- Gives a thrower's hand a sure hold on the left side of a hand-launched drone, also with wet gloves.
- Datum: x forward from the wing's leading edge, y left, z up.
- It lies on the hull. Sections as x/half width/top/bottom: -195/84/136/40, -100/89/138/34, 0/81/136/32, 80/66/133/33; superellipses, exponent 2.4.
- Room: a soft belly pad ends at about z 51, and wing fittings begin at z 94. The four finger grooves in that pad are centred from x -74 to 7, each about 19 mm wide.
- Load: the throw takes about 125 N, half on each side, so 63 N along x.
- Sun, rain, mud, -10 to 40 °C.
- 500 a year, left-handed only.

Wet gloves slip on a painted hull, so the hand gets rubber. EPDM stands sun and rain, and pressing it in a heated mould gives it the hull's double curve, so it lies down without springing at the ends.

The pad runs from x -100 to 12, which covers the centres of all four finger grooves. Its foot is straight at z 55, about 4 mm clear of the belly pad. Its upper edge is an arc, from 1.5 mm high at the ends to 11 mm in the middle.

It is 1.15 mm thick, with 0.05 mm left under it for glue, so it hardly stands out into the air.

Seen from the side, the area is about 880 mm². The full 63 N then shears the bond with 63 / 880 = 0.07 MPa.

CAD program (CadQuery, mm):

```python
"""Grip left."""

import math
import cadquery as cq

LEFT, RIGHT = 1, -1
BODY = [(-700, 10, 120, 97), (-630, 15, 120, 91), (-550, 22, 120, 83), (-470, 31, 123, 73), (-390, 45, 127, 61), (-295, 66, 133, 49), (-195, 84, 136, 40), (-100, 89, 138, 34),
        (0, 81, 136, 32), (80, 66, 133, 33), (147, 51, 128, 39), (205, 37, 120, 52), (235, 28, 115, 62), (264, 17, 107, 73)]  # x, half width, top, bottom
NOSE_X = 256
FULLNESS, LEAN = 2.4, 0.04  # of the section; draft from the centre seam
GRIP = (-100, 12, 55, 66, 1.2)  # rear end, front end, foot, crown, thickness


def through(rows, x):
    """A table's row at x, on curves that pass through its rows and never overshoot them."""
    k = min(max(sum(r[0] <= x for r in rows) - 1, 0), len(rows) - 2)
    rate = lambda i: [(b - a) / (rows[i + 1][0] - rows[i][0]) for a, b in zip(rows[i][1:], rows[i + 1][1:])]
    slope = lambda i: rate(0) if i == 0 else rate(i - 1) if i == len(rows) - 1 else [2 * p * q / (p + q) if p * q > 0 else 0 for p, q in zip(rate(i - 1), rate(i))]
    h = rows[k + 1][0] - rows[k][0]
    t = (x - rows[k][0]) / h
    return [(1 + 2 * t) * (1 - t) ** 2 * a + t * (1 - t) ** 2 * h * p + t * t * (3 - 2 * t) * b + t * t * (t - 1) * h * q for a, b, p, q in zip(rows[k][1:], rows[k + 1][1:], slope(k), slope(k + 1))]


def steps(a, b, count):
    return [a + (b - a) * k / count for k in range(count + 1)]


def curve(points):
    return cq.Edge.makeSpline(points, parameters=list(range(len(points))))


def oval(angle, fullness):
    c, s = math.cos(angle), math.sin(angle)
    r = (abs(c) ** fullness + abs(s) ** fullness) ** (-1 / fullness)
    return r * c, r * s


def skin_point(x, angle, inset=0.0):
    """The body's left side at x, from the top seam (angle 0) to the bottom one, inset under the skin."""
    def on(x, angle):
        width, top, bottom = through(BODY, x)
        high, wide = oval(angle, 2 + (FULLNESS - 2) * min(1, (NOSE_X + 10 - x) / 80))
        return cq.Vector(x, width * wide, (top + bottom) / 2 + ((top - bottom) / 2 - LEAN * width * wide) * high)
    normal = (on(x, angle + 0.01) - on(x, angle - 0.01)).cross(on(x + 2, angle) - on(x - 2, angle)).normalized()
    p = on(x, angle) + cq.Vector(0, normal.y, normal.z) * (inset / (1 - normal.x ** 2))
    return cq.Vector(x, 0, p.z) if abs(math.sin(angle)) < 1e-6 else p


def body_line(x, inset, side=LEFT, count=14):
    return [cq.Vector(x, side * p.y, p.z) for p in (skin_point(x, a, inset) for a in steps(0, math.pi, count))]


STATIONS = steps(BODY[0][0] + 8, BODY[-1][0], 36)


def body(inset=0.0):
    """The whole body, inset under its skin."""
    sections = [cq.Wire.assembleEdges([curve(body_line(x, inset, LEFT)), curve(body_line(x, inset, RIGHT)[::-1])]) for x in STATIONS]
    return cq.Workplane(obj=cq.Solid.makeLoft(sections))


def layer(prism, outer, inner):
    """What lies in a prism between two depths under the skin."""
    return prism.intersect(body(outer)).cut(body(inner))


def make_grip_left():
    rear, front, foot, crown, thick = GRIP
    arch = (
        cq.Workplane("XZ", origin=(0, 40, 0))
        .moveTo(rear, foot + 1.5)
        .threePointArc(((rear + front) / 2, crown), (front, foot + 1.5))
        .lineTo(front, foot)
        .lineTo(rear, foot)
        .close()
        .extrude(-60)
    )
    return layer(arch, -thick, -0.05)


result = make_grip_left()
```
